We need a rear cover for the cast housing round a spindle's belt drive. It keeps hands and chips away from two pulleys, up to 87 mm across, that turn at up to 5,000 rpm.

Zero is the lower pulley's axis. The housing's rim is 142 mm wide, centred on it, and runs from 75 mm below to 293 mm above. Its four corners are bevelled by 21 mm and the wall is about 6 mm thick. M4 threads lie 62 mm to either side, at heights −20, 85 and 240 mm.

On the axis a grease nipple ends 4.5 mm inside the rim's plane. It must be greased with the cover on, at standstill, and the opening must be shut otherwise. A blind rubber grommet for a 25 mm hole in 2 mm sheet is in stock. Volume: 300 a year.

Greasing without taking off six screws is what makes this more than a blank plate. A 25 mm hole on the lower axis takes the blind grommet; with it pulled out, a grease gun reaches the nipple, and with it in, the belt room is shut.

The sheet is 2 mm DC01, which is what the grommet's groove needs. With the screws up to 155 mm apart it stays flat enough to close against the rim without folds.

The outline follows the bevelled rim but stands 1 mm inside it all round, at 140 × 366 mm. A casting's edge varies, and the step hides that and leaves no sharp sheet edge proud. Holes of 4.5 mm let the M4 screws find their threads. Laser-cut and powder coated, it needs no tooling.

CAD program (CadQuery, mm):

```python
"""Belt cover."""

import math
import cadquery as cq

CLEARANCE = {4: 4.5, 5: 5.5, 6: 6.6, 8: 9}
REAR_PORT = (25, 19, 31)
REAR_COVER_T = 2
CASE_W, CASE_TOP_H, CASE_BOTTOM_H, CASE_BEVEL, CASE_CORNER = 142, 293, -75, 21, 5
CASE_COVER_SCREWS = [(y, h) for y in (-62, 62) for h in (-20, 85, 240)]


def case_outline(thickness, inset=0.0):
    """A plate with the belt housing's bevelled outline at its rim, drawn in by inset."""
    return (
        cq.Workplane("XY")
        .center(0, (CASE_TOP_H + CASE_BOTTOM_H) / 2)
        .rect(CASE_W - 2 * inset, CASE_TOP_H - CASE_BOTTOM_H - 2 * inset)
        .extrude(thickness)
        .edges("|Z")
        .chamfer(CASE_BEVEL - inset * (2 - math.sqrt(2)))
        .edges("|Z")
        .fillet(CASE_CORNER)
    )


cover = (
    case_outline(REAR_COVER_T, inset=1)
    .faces(">Z")
    .workplane(origin=(0, 0, 0))
    .pushPoints(CASE_COVER_SCREWS)
    .hole(CLEARANCE[4])
    .faces(">Z")
    .workplane(origin=(0, 0, 0))
    .hole(REAR_PORT[0])  # over the grease nipple, on the lower pulley's axis
)

result = cover
```
